Between a vacuum flange and an electrical receptacle, this part holds the cast epoxy that seals round four leads; the epoxy shrinks more than metal on cooling and must stay tight from -20 to 100 °C. Measured from the floor of the 304L flange's socket (38.3 mm across, 7.7 mm deep, with a 35 mm bore beyond, to be joined vacuum-tight from the bore side), the receptacle's 24 mm collar, 1.5 mm thick, ends at 45.7 mm, and its 7/8-20 UNEF rear thread reaches back to 34.7 mm. Spanners on the flange's bolts leave a room 42 mm across, a knock puts 300 N sideways 60.7 mm from the socket floor, and the yearly need is 500.

It is turned from 304L bar, which welds to the flange. The outside is 38.1 mm. The flange end is bored to 35 mm, so a wall of 1.55 mm meets the flange's bore edge to edge for the weld. Under the knock that wall sees 300 × 60.7 / 1563 = 11.7 MPa.

Resin pulls away from a wall around it but closes on a wall inside it. A lip 0.8 mm thick and 8 mm high therefore stands free in the 35 mm bore, and the resin seals on its outside. The gap round it is 5.2 mm, so a 5 mm cutter can mill it, with a 1 mm radius at the root.

Behind the lip the bore is 23 mm, with two grooves 1 mm deep that lock the resin endways. The far end has an 11 mm wall for the thread, and a counterbore of 24.2 × 1.5 mm that takes the collar flush.

CAD program (OpenSCAD, mm):

```openscad
// Housing.

$fn = 96;

FLANGE_T = 12.7;
BREAK = 0.2;
FLANGE_BORE = 35;
SOCKET_Z = 5;
HOUSING_D = 38.1;
HOUSING_OUT = 38;
HOUSING_EDGE = 0.8;
HOUSING_TOP = FLANGE_T + HOUSING_OUT;
HOUSING_L = HOUSING_TOP - SOCKET_Z;
HOUSING_BORE = 23;
END_WALL = 11;
COLLAR_SEAT = 24.2;
LIP_D = 24.6;
LIP_TIP = 4;
LIP_ROOT = 12;
LIP_ROOT_R = 1;
KEY_GROOVE_D = 25;
KEY_GROOVE_W = 3.15;
KEY_GROOVES = [17, 25];  // they lock the resin
BARREL_D = 22.2;
COLLAR_T = 1.5;

// Points of an arc about c, from angle a to angle b.
function arc(c, r, a, b, n = 24) =
    [for (i = [0 : n]) let (t = a + (b - a) * i / n) c + r * [cos(t), sin(t)]];

// Radius along x, height along y.
module half_section() {
    polygon(concat(
        // flange bore and lip, with a rounded root between them
        [[FLANGE_BORE / 2, 0]],
        arc([FLANGE_BORE / 2 - LIP_ROOT_R, LIP_ROOT - LIP_ROOT_R], LIP_ROOT_R, 0, 90),
        arc([LIP_D / 2 + LIP_ROOT_R, LIP_ROOT - LIP_ROOT_R], LIP_ROOT_R, 90, 180),
        [
            [LIP_D / 2, LIP_TIP],
            [HOUSING_BORE / 2 + BREAK, LIP_TIP],
            [HOUSING_BORE / 2, LIP_TIP + BREAK],
            // end wall, with the barrel hole and the collar seat
            [HOUSING_BORE / 2, HOUSING_L - END_WALL],
            [BARREL_D / 2, HOUSING_L - END_WALL],
            [BARREL_D / 2, HOUSING_L - COLLAR_T - BREAK],
            [BARREL_D / 2 + BREAK, HOUSING_L - COLLAR_T],
            [COLLAR_SEAT / 2, HOUSING_L - COLLAR_T],
            [COLLAR_SEAT / 2, HOUSING_L - BREAK],
            [COLLAR_SEAT / 2 + BREAK, HOUSING_L],
            // outside
            [HOUSING_D / 2 - HOUSING_EDGE, HOUSING_L],
            [HOUSING_D / 2, HOUSING_L - HOUSING_EDGE],
            [HOUSING_D / 2, BREAK],
            [HOUSING_D / 2 - BREAK, 0]
        ]
    ));
}

module housing() {
    rotate_extrude()
        difference() {
            half_section();
            for (z = KEY_GROOVES)
                translate([0, z])
                    square([KEY_GROOVE_D / 2, KEY_GROOVE_W]);
        }
}

housing();
```
